Each of a submersible's two upright stern thrusters stands in a holder at the end of an arm, from which it must lift out upward for service. The thruster's shoulder, 60 mm in diameter, rests on the holder's top face, which is the datum; below it runs a 55.9 mm stem, and the propeller starts 111 mm down. The arm is a level 42.4 mm tube with its axis 29 mm below the datum. Three 6.35 mm guard plates join the holder between 30 and 64 mm down, at 70°, 180° and 290° from the arm. Thrust is 95 N either way along the stem and peak motor torque 6.7 N m, in sea water. Two holders a year.

A plain ring does the whole job: the shoulder sets the height, the bore keeps the stem upright, and the outside gives the arm and guard plates something to weld to. It is turned from S355 hollow bar, which leaves little to bore out and welds readily to a steel arm.

The bore is 56 mm, a close sliding fit, and 70 mm long, or 1.25 times the stem's diameter. That is its finished size: welding can pull the ring out of round by more than the fit's 0.1 mm of play, and the stem would then jam. So the bore is first turned to 55.2 mm, and bored out to 56 mm once the arm and guard plates are welded on. The ring covers the guard plates' roots and ends 41 mm above the propeller.

The 84 mm outside leaves a 14 mm wall, enough thread for M8 set screws. Two of them, 18 mm below the top at 125° and 235°, sit between and above the guard plates. They push the stem toward the arm side and hold it by friction; the motor's 6.7 N m is only 240 N at the stem's surface. Chamfered bore ends guide the stem in. The bore needs grease at each refit to keep salt water from seizing the joint.

The model, in FreeCAD:

```python
"""Stern socket. z runs down from the top face, and x points along the arm."""

import math
import FreeCAD as App
import Part
from FreeCAD import Vector


def sin(degrees):
    return math.sin(math.radians(degrees))


def cos(degrees):
    return math.cos(math.radians(degrees))


STEM_D = 56
SOCKET_RING_D = 84
SOCKET_RING_L = 70
SOCKET_SCREWS = [(125, 18), (235, 18)]  # angle, z


def half_section(*corners):
    """The outline of a round piece, as (radius, z)."""
    points = [Vector(r, 0, z) for r, z in corners]
    return Part.Face(Part.makePolygon(points + points[:1]))


socket = half_section(
    (STEM_D / 2 + 0.7, 0),
    (SOCKET_RING_D / 2 - 2, 0),
    (SOCKET_RING_D / 2, 2),
    (SOCKET_RING_D / 2, SOCKET_RING_L - 2),
    (SOCKET_RING_D / 2 - 2, SOCKET_RING_L),
    (STEM_D / 2 + 0.7, SOCKET_RING_L),
    (STEM_D / 2, SOCKET_RING_L - 0.7),
    (STEM_D / 2, 0.7),
).revolve(Vector(0, 0, 0), Vector(0, 0, 1), 360)

for angle, z in SOCKET_SCREWS:
    outward = Vector(cos(angle), sin(angle), 0)
    socket = socket.cut(Part.makeCylinder(8 / 2, SOCKET_RING_D, Vector(0, 0, z), outward))

result = socket
Part.show(result)
```
